This wrist body tilts in a robot's fork and carries the drive that turns the tool; sizes are in mm from the tilt axis at mid-width, y left, z up with the tool hanging down. On the left a reducer's output drives it at y 35 (50 pilot, eight M3 on 44, and a 32 by 7 input bearing); on the right are a 52 by 7 support bearing at y −36.5 and a cable tube at y −25.5 (two M3, 42 apart); below, the tool drive bolts to z −78 (74 spigot, four M4 on a 66 square), its motor 40 square up to z −7 and from there, sockets apart, 34 round up to z 11. Beside the spigot, 32.7 behind the middle and 18.9 left of it, a vacuum nipple with its 4 mm hose needs a passage 8 wide, and a 3 mm pin through the fork enters the right hub at z −32 to set the tilt's zero. The fork's tines are 87 apart, closing to 76 within 40 of the axis, the tilt drive gives 23 N·m, the tool drive 16, the drive that rolls the fork 43, the flange 118 below the axis takes 90 N, and 400 are needed a year.

The motor fills the middle, so the body is a thin box round it: a rounded head of 41 mm radius at the tilt axis, widening downwards to the square tool drive. Cast in A356 on a sand core, it has 4.5 mm walls along its outline.

It is 83 mm wide, 2 mm clear of each tine, and both hubs are faced back to 73 mm where the fork closes in. The tool drive's spigot enters a seat 15 mm deep, which centres it. The four M4 screws take the bending. The tilt drive limits it to 23 N·m about its own axis only; across that axis the drive that rolls the fork can bring 43: 43 / 0.066 = 650 N, shared by two of them.

At 23 N·m each screw of the tilt reducer passes 23 / (8 × 0.022) = 131 N. Their heads sit in 6.5 mm counterbores cut from the far side through the support bearing's seat. The cutter nicks that bearing's shoulder 0.25 mm deep in eight places. The shoulder is 1 mm wide, and I accept that. Two ribs behind the bearing carry the cable tube.

The part in CadQuery (millimetres):

```python
"""Wrist. J3 is the arm's elbow, J4 rolls the forearm with its fork, J5 tilts this part and J6 turns the tool."""

import math
import cadquery as cq

STOCK = 2
CORD = 1
LEAD = 0.5
PILOT = 1.5
TIGHT = 0.02
PITCH = {3: 0.5, 4: 0.7, 5: 0.8, 6: 1, 8: 1, 10: 1.5, 16: 1.5}
CLEAR = {3: 3.4, 4: 4.5, 5: 5.5, 6: 6.6}
M3_COUNTERBORE = 6.5  # DIN 974-1
GEAR14 = {"m": 3, "hub": 50, "pcd": 44, "n": 8, "race": 32, "wall": 9}
INPUT_RACE = 7
BEARINGS = {20: ("6804", 32, 7, 18), 25: ("6805", 37, 7, 22), 30: ("6806", 42, 7, 26), 35: ("6807", 47, 7, 29),
            40: ("6808", 52, 7, 33), 55: ("6811", 72, 9, 83), 70: ("6814", 90, 10, 134)}
J5_FACE = 35
STUB5 = {"side": 36.5, "journal": 40, "bore": 35, "zero": 32}
SETTING_PIN = 3
WRIST_END, WRIST_HALF, WRIST_BOLTS = -78, 41.5, 66
WRIST_OUTLINE = ((0, 0, 41), (-35, -90, 10), (35, -90, 10))
J6_SPLIT = -80.5
J6_PILOT = 74
J6_D = 80
J6_BORE = 71
DUCT_WAY = 150
NIPPLE_HIGH = 13


def tangents(circles, inset=0):
    """For each circle of a chain: centre, radius, and the bearings at which the outline meets and leaves it."""
    leave = []
    for (x0, y0, r0), (x1, y1, r1) in zip(circles, (*circles[1:], circles[0])):
        leave.append(math.atan2(y1 - y0, x1 - x0) - math.acos((r0 - r1) / math.hypot(x1 - x0, y1 - y0)))
    chain = []
    for (x, y, r), start, end in zip(circles, (leave[-1], *leave), leave):
        chain.append((x, y, r - inset, start, start + (end - start) % math.tau))
    return chain


def side_plane(y):
    return cq.Workplane("XZ", origin=(0, y, 0))


def outline(shape, y, inset=0):
    """The closed wire of a side outline at y, moved inward by inset."""
    arcs = [[(cx + r * math.cos(a), cz + r * math.sin(a)) for a in (a0, (a0 + a1) / 2, a1)]
            for cx, cz, r, a0, a1 in tangents(shape, inset)]
    wire = side_plane(y).moveTo(*arcs[0][0]).threePointArc(*arcs[0][1:])
    for start, middle, end in arcs[1:]:
        wire = wire.lineTo(*start).threePointArc(middle, end)
    return wire.close()


def crowned(shape, *rows):
    """A side outline lofted on both sides of the parting plane y = 0, where the first row of (y, inset) lies."""
    rows = [(-y, inset) for y, inset in rows[:0:-1]] + list(rows)
    return cq.Workplane(obj=cq.Solid.makeLoft([outline(shape, y, inset).val() for y, inset in rows], True))


def drilled(places, d, depth, drill, deep):
    """Blind holes along the normal of a workplane, with the size and full depth of the drill that goes before."""
    step = [(drill / 2, deep), (drill / 2, depth)] if drill < d else []
    tool = (
        cq.Workplane("XZ")
        .polyline([(0, 0), (0, deep + drill / 2 * math.tan(math.radians(20))), *step, (d / 2, depth), (d / 2, 0)])
        .close()
        .revolve(360, (0, 0, 0), (0, 1, 0))
        .val()
    )
    return places.eachpoint(lambda place: tool.moved(place), True)


def hub_bolts(y):
    return side_plane(y).polarArray(GEAR14["pcd"] / 2, 180 / GEAR14["n"], 360, GEAR14["n"])


WRIST_TUBE, WRIST_TUBE_PCD = -25.5, 42  # two ribs behind the support bearing carry the J5 cable tube


def wrist_skin():
    skin = crowned(WRIST_OUTLINE, (0, -0.5), (35, 0.5), (39.5, 2), (WRIST_HALF, 5))
    return skin.cut(cq.Workplane("XY", origin=(0, 0, WRIST_END)).rect(200, 200).extrude(-40))


def wrist_room():
    inner = J5_FACE - GEAR14["wall"] - STOCK
    rib = WRIST_TUBE - STOCK
    ribs = (
        side_plane(rib)
        .pushPoints([(side * (STUB5["bore"] + 21) / 2, 0) for side in (1, -1)])
        .rect(21, 8)
        .extrude(-(7 + STOCK))
    )
    base = cq.Workplane("XY", origin=(0, 0, -64)).rect(76, 73).extrude(18).edges("|Z").fillet(8)
    nipple = (
        cq.Workplane("XY", origin=(0, 0, J6_SPLIT))
        .polarArray((J6_D + J6_BORE) / 4, DUCT_WAY, 360, 1)
        .circle(4)
        .extrude(NIPPLE_HIGH + 9)
    )
    return (
        outline(((0, 0, 36.5), (-33, -59, 6), (33, -59, 6)), inner)
        .extrude(inner - rib)
        .cut(ribs)
        .union(base)
        .union(nipple)
    )


def j6_bore():
    """The seat of the J6 pilot, and the opening into the room."""
    r, opening = J6_PILOT / 2, (J6_PILOT - 3) / 2
    return (
        cq.Workplane("XZ")
        .polyline([(0, -60), (opening, -60), (opening, WRIST_END + 15), (r, WRIST_END + 15),
                   (r, WRIST_END + LEAD), (r + LEAD, WRIST_END), (0, WRIST_END)])
        .close()
        .revolve(360, (0, 0, 0), (0, 1, 0))
    )


def output_bore():
    """The wall that a circular spline drives: pilot and sliding seat of the input bearing (H7)."""
    hub, race = GEAR14["hub"] / 2, GEAR14["race"] / 2
    face, shoulder = J5_FACE + PILOT, J5_FACE - INPUT_RACE
    inner = J5_FACE - GEAR14["wall"] - STOCK - 1
    return (
        cq.Workplane("XY")
        .polyline([(0, inner), (race - 2, inner), (race - 2, shoulder), (race, shoulder),
                   (race, J5_FACE - LEAD), (race + LEAD, J5_FACE), (hub, J5_FACE),
                   (hub, face - LEAD), (hub + LEAD, face), (43, face),
                   (43, WRIST_HALF + 1), (0, WRIST_HALF + 1)])
        .close()
        .revolve(360, (0, 0, 0), (0, 1, 0))
    )


def race_bore():
    """The tight seat (N7) of a support bearing in the inner link."""
    _, race, wide, _ = BEARINGS[STUB5["journal"]]
    r, opening = (race - TIGHT) / 2, (race - 2) / 2
    face = -STUB5["side"]
    shoulder = face + wide
    return (
        cq.Workplane("XY")
        .polyline([(0, shoulder + 4), (opening, shoulder + 4), (opening, shoulder), (r, shoulder),
                   (r, face + LEAD), (r + LEAD, face), (43, face),
                   (43, -WRIST_HALF - 1), (0, -WRIST_HALF - 1)])
        .close()
        .revolve(360, (0, 0, 0), (0, 1, 0))
    )


def o_ring_groove():
    """In a face: the cord is squeezed by a quarter and fills 70%."""
    bore = GEAR14["pcd"] - 2 * GEAR14["m"] - 1  # between the teeth of the circular spline and its screws
    middle = (bore + CORD) / 2
    return side_plane(J5_FACE).circle(middle + 0.75 * CORD).circle(middle - 0.75 * CORD).extrude(0.75 * CORD)


def make_wrist():
    part = wrist_skin().cut(wrist_room()).cut(j6_bore()).cut(output_bore()).cut(race_bore()).cut(o_ring_groove())

    wrist_bolts = cq.Workplane("XY", origin=(0, 0, WRIST_END)).rarray(WRIST_BOLTS, WRIST_BOLTS, 2, 2)
    part = part.cut(drilled(wrist_bolts, 4, 10, 4 - PITCH[4], 10 + 2 * PITCH[4]))

    setting_hole = cq.Workplane("ZX", origin=(0, -STUB5["side"], -STUB5["zero"]))
    part = part.cut(drilled(setting_hole, SETTING_PIN, 5, SETTING_PIN - 0.2, 6))

    part = part.cut(hub_bolts(J5_FACE).circle(CLEAR[GEAR14["m"]] / 2).extrude(GEAR14["wall"] + STOCK + 1))
    # On its way to the J5 screws' seats the counterbore cuts a shallow flute in the support bearing's shoulder
    shoulder = -STUB5["side"] + BEARINGS[STUB5["journal"]][2]
    for y in (shoulder + STOCK + 1, J5_FACE - GEAR14["wall"]):
        part = part.cut(hub_bolts(y).circle(M3_COUNTERBORE / 2).extrude(STOCK + 1))

    part = part.cut(drilled(cq.Workplane("ZX", origin=(0, -WRIST_HALF, -47)), 3, 2, 3, 2))
    tube_bolts = side_plane(WRIST_TUBE).pushPoints([(WRIST_TUBE_PCD / 2, 0), (-WRIST_TUBE_PCD / 2, 0)])
    return part.cut(tube_bolts.circle(1.5).extrude(-8))


result = make_wrist()
```
